This upright stands between the left and centre bays of a hallway wardrobe. Depths run from its front edge, heights from the floor, in mm.
- Ends: floor board at 81, top at 1975. Both bring 8 mm dowels, standing out 20, at depths 133 and 291, and screws at 69 and 355.
- Left shelves, 424 deep, centred at 505 and 1714: connector bolts (5 mm holes) at 101 and 355, 8 mm dowels at 133 and 387.
- Centre shelves at 505, 995 and 1485: bolts at 69 and 323, dowels at 37 and 291.
- Centre face: runner screws at depths 37 and 293, heights 535 and 780; rail dowels at 20 and 60, height 750; five 5 mm shelf pins at 32 pitch about 1240 and 1730, depths 37 and 389.
- Stay plates, four screws 32 square, depth 53: left at 363.8, centre at 275.5, pulled with 330 N.
- Carries 900 N. Damp hall. 2,000 a year.

Nearly everything here is a hole pattern, so the part is a plain board: faced MDF, 1894 × 424 × 16 mm, sawn and then drilled, with its edges sealed and painted against damp. Strength is no issue: 900 N over 16 × 424 mm is 0.13 N/mm². Nor will so thin a board buckle: the shelves hold it at most 490 mm apart, and over that length it takes π² × 2500 N/mm² × 144,700 mm⁴ / 490², about 15 kN.

The thickness has to suit holes from both faces. Dowel holes are 10.5 mm deep and bolt holes 12 mm, so two that met back to back would break through. The left and centre shelf patterns stand 32 mm apart in depth, which keeps them clear. The stay plates are apart in height, and so are the shelf pins and the upper left shelf's dowels.

Screw pilots are 13 mm deep and leave 3 mm under them. The 2.5 mm pilots take the stay plates' screws, the 2.8 mm ones the runners'. The end holes lie in the middle of the thickness: 21.5 mm deep for dowels that stand out 20 mm, and 26 mm for the screws.

CAD program (FreeCAD, mm):

```python
"""Left partition."""

import math
import FreeCAD as App
import Part
from FreeCAD import Vector

HEIGHT = 2000
T = 16
TOP_T = 25
D = 424
PLINTH_H = 65
FLOOR, CEILING = PLINTH_H + T, HEIGHT - TOP_T
DECK, ROW = 505, 245  # middle plane of the decks, pitch of the drawers
CROSS, MID, UPPER = DECK + ROW, DECK + 2 * ROW, DECK + 4 * ROW
HAT = 1714
STANDOFF = 2.5
SMALL_Z = (MID + ROW, UPPER + ROW)
BOLT_HOLE = (5, 12)
DOWEL_FACE, DOWEL_EDGE = (8, 10.5), (8, 21.5)  # 8 x 30 dowel
PIN_HOLE = (5, 9.5)
PILOT, RUNNER_PILOT, EDGE_PILOT = (2.5, 13), (2.8, 13), (2.8, 26)
CAMS_Y = {1: (69, 323), -1: (101, 355)}
DOWELS_Y = {1: (37, 291), -1: (133, 387)}
CROSS_DOWELS_Y = {1: (20, 60), -1: (36, 76)}
RUNNER_SCREWS_Y = {1: (37, 293), -1: (69, 261)}
END_SCREWS_Y, END_DOWELS_Y = (69, 355), (133, 291)
PINS_Y, PIN_PITCH, PIN_COUNT = (37, 389), 32, 5  # 32 mm system
PLATE_SCREWS = (-16, 16)
PIN_DEEP = 8.6
PIN_IN = 2.3
AXIS_Y, AXIS_Z = -STANDOFF - PIN_DEEP, FLOOR + PIN_IN  # about which the bottom fronts tilt
RUNNER_H = 24
RUNNER_Z = 10
TILT = 60
STAY_L = 325
STAY_EYE_BACK = 20
STAY_PLATE_Y = 53
FLAP_OPEN, FLAP_STAY_Z, SHOE_STAY_Z = 90, 300, 380


def bore(body, size, face, points):
    """Blind holes in the upright's face on the +x (1) or -x (-1) side, at (y, z) points."""
    diameter, depth = size
    holes = [
        Part.makeCylinder(diameter / 2, depth, Vector(face * T / 2, y, z), Vector(-face, 0, 0))
        for y, z in points
    ]
    return body.cut(holes)


def shelf_seats(body, face, levels):
    """Holes in an upright's face for the bolts and dowels of shelves."""
    body = bore(body, BOLT_HOLE, face, [(y, z) for y in CAMS_Y[face] for z in levels])
    return bore(body, DOWEL_FACE, face, [(y, z) for y in DOWELS_Y[face] for z in levels])


def drawer_seats(body, face):
    """Holes in an upright's face for two runners and the cross rail between them."""
    runner_middle = T / 2 + RUNNER_Z + RUNNER_H / 2
    body = bore(body, RUNNER_PILOT, face, [(y, z + runner_middle) for y in RUNNER_SCREWS_Y[face] for z in (DECK, CROSS)])
    return bore(body, DOWEL_FACE, face, [(y, CROSS) for y in CROSS_DOWELS_Y[face]])


def end_holes(body, out, z):
    """Screw and dowel holes in the top (out = 1) or bottom (out = -1) end."""
    for (diameter, depth), ys in ((EDGE_PILOT, END_SCREWS_Y), (DOWEL_EDGE, END_DOWELS_Y)):
        holes = [Part.makeCylinder(diameter / 2, depth, Vector(0, y, z), Vector(0, 0, -out)) for y in ys]
        body = body.cut(holes)
    return body


def stay_pivot(z, angle):
    """A stay's pivot (y, z) on the upright, one stay's length from the open front's eye."""
    a = math.radians(angle)
    dy, dz = STAY_EYE_BACK - STANDOFF - AXIS_Y, z - AXIS_Z
    out_y = AXIS_Y + dy * math.cos(a) - dz * math.sin(a)
    out_z = AXIS_Z + dy * math.sin(a) + dz * math.cos(a)
    return STAY_PLATE_Y, round(out_z + math.sqrt(STAY_L**2 - (STAY_PLATE_Y - out_y) ** 2), 1)


FLAP_STAY, SHOE_STAY = stay_pivot(FLAP_STAY_Z, FLAP_OPEN), stay_pivot(SHOE_STAY_Z, TILT)


def stay_plate_screws(pivot):
    return [(pivot[0] + y, pivot[1] + z) for y in PLATE_SCREWS for z in PLATE_SCREWS]


hand = -1

partition = Part.makeBox(T, D, CEILING - FLOOR, Vector(-T / 2, 0, FLOOR))
partition = shelf_seats(partition, hand, (DECK, HAT))
partition = bore(partition, PILOT, hand, stay_plate_screws(SHOE_STAY))
partition = shelf_seats(partition, -hand, (DECK, MID, UPPER))
partition = drawer_seats(partition, -hand)
partition = bore(
    partition,
    PIN_HOLE,
    -hand,
    [(y, z + (k - PIN_COUNT // 2) * PIN_PITCH) for y in PINS_Y for z in SMALL_Z for k in range(PIN_COUNT)],
)
partition = bore(partition, PILOT, -hand, stay_plate_screws(FLAP_STAY))
partition = end_holes(partition, 1, CEILING)
partition = end_holes(partition, -1, FLOOR)

result = partition
Part.show(result)
```
